On a baby's spinning display, a plain blue ABS column should appear to climb as it turns. Design the white stripe that does this, as a separate piece in relief.

The column tapers from 48 mm diameter at the mirrored floor (height zero) to 46.7 mm at its top, 61.5 mm up. It turns clockwise seen from above, at about 23 rad/s after a brisk push. The piece goes on from the top and has to stay put through drops from 850 mm.

Four loose balls of 21.3 mm diameter roll round the column on the floor and keep knocking against the stripe. Stay within 30 mm of the axis so that they can pass. The lower end is in plain view and is reflected in the mirror; the top end is out of sight. We need 200,000 a year.

A right-handed band seems to rise when its column turns clockwise. I give it a 27 mm pitch and 18.8 mm of width, so about 8 mm of blue shows between the turns.

The balls strike it, so the section is crowned: 2.4 mm proud in the middle, with sloping flanks down to edges about 0.8 mm thick. These stay solid enough to mould and to handle. At 26.4 mm radius it keeps well inside the limit. The lower tip is rounded where it meets the mirror.

The bore follows the column's taper with 0.1 mm a side, so the band slides down freely and the gap narrows to that 0.1 mm only at the end. ABS on an ABS column can be bonded with solvent cement, which needs no clips. It must be the kind thickened with dissolved ABS, as thin solvent doesn't reliably bridge the gap.

A winding band can't leave a plain two-plate mould. It is formed on a tapered core pin inside six slides, which the sloping flanks and edges release; with only four, the edges would catch by about 0.03 mm beside the partings.

The band is some 380 mm long and averages about 2 mm thick. Filled from one end, the melt would run 190 times the thickness, and ABS is usually kept to about 150. So the gate sits halfway along, fed through the core pin into the bore, where the column hides its mark. That leaves 190 mm to fill each way, or 95 times the thickness. The gate must shear off flush as the band is stripped from the core, so that no stub fouls the column.

CAD program (CadQuery, mm):

```python
"""Spiral. A crowned band that winds up the tapered column."""

from math import cos, radians, tan
import cadquery as cq

WALL = 2
TAPER = 0.6  # draft, degrees
DRAFT = tan(radians(TAPER))
FIT = 0.1  # a side, in fixed seats
COLUMN_R, COLUMN_H = 24, 64
MIRROR_T = 0.5
SPIRAL_PITCH, SPIRAL_W, SPIRAL_T, SPIRAL_TURNS = 27, 18.8, 2.4, 2.5
SPIRAL_SINK = 3.4
SPIRAL_H = COLUMN_H - WALL - MIRROR_T
SPIRAL_BORE = [(COLUMN_R + FIT - z * DRAFT, z) for z in (0, SPIRAL_H)]

half, r = SPIRAL_W / 2, COLUMN_R
slant = SPIRAL_PITCH * SPIRAL_TURNS / cos(radians(TAPER))  # height measured along the cone
path = cq.Workplane(obj=cq.Wire.makeHelix(SPIRAL_PITCH, slant, r, angle=-TAPER))
flank = [(r + 0.9, half), (r + 1.5, half - 1), (r + 2.1, half - 3.6)]
crown = flank + [(r + SPIRAL_T, 0)] + [(x, -z) for x, z in flank[::-1]]
tip = half - SPIRAL_SINK
band = (
    cq.Workplane("XZ")
    .moveTo(r - 1, half + 0.25)
    .lineTo(*crown[0])
    .spline(crown[1:], includeCurrent=True)
    .lineTo(r - 1, -half - 0.25)
    .close()
    .sweep(path, isFrenet=True, transition="transformed")
    .translate((0, 0, -SPIRAL_SINK))
)
band = band.intersect(cq.Workplane("XY").box(3 * r, 3 * r, SPIRAL_H, centered=(True, True, False)))

# rounded lower tip
tip_cut = (
    cq.Workplane("YZ")
    .moveTo(0.5, -1)
    .radiusArc((tip + 2, tip + 2.2), tip + 1)
    .lineTo(-1, tip + 2.2)
    .lineTo(-1, -1)
    .close()
    .extrude(2 * r)
)
bore = (
    cq.Workplane("XZ")
    .moveTo(0, 0)
    .lineTo(*SPIRAL_BORE[0])
    .spline(SPIRAL_BORE[1:], includeCurrent=True)
    .lineTo(0, SPIRAL_H)
    .close()
    .revolve(360, (0, 0, 0), (0, 1, 0))
)

result = band.cut(tip_cut).cut(bore)
```
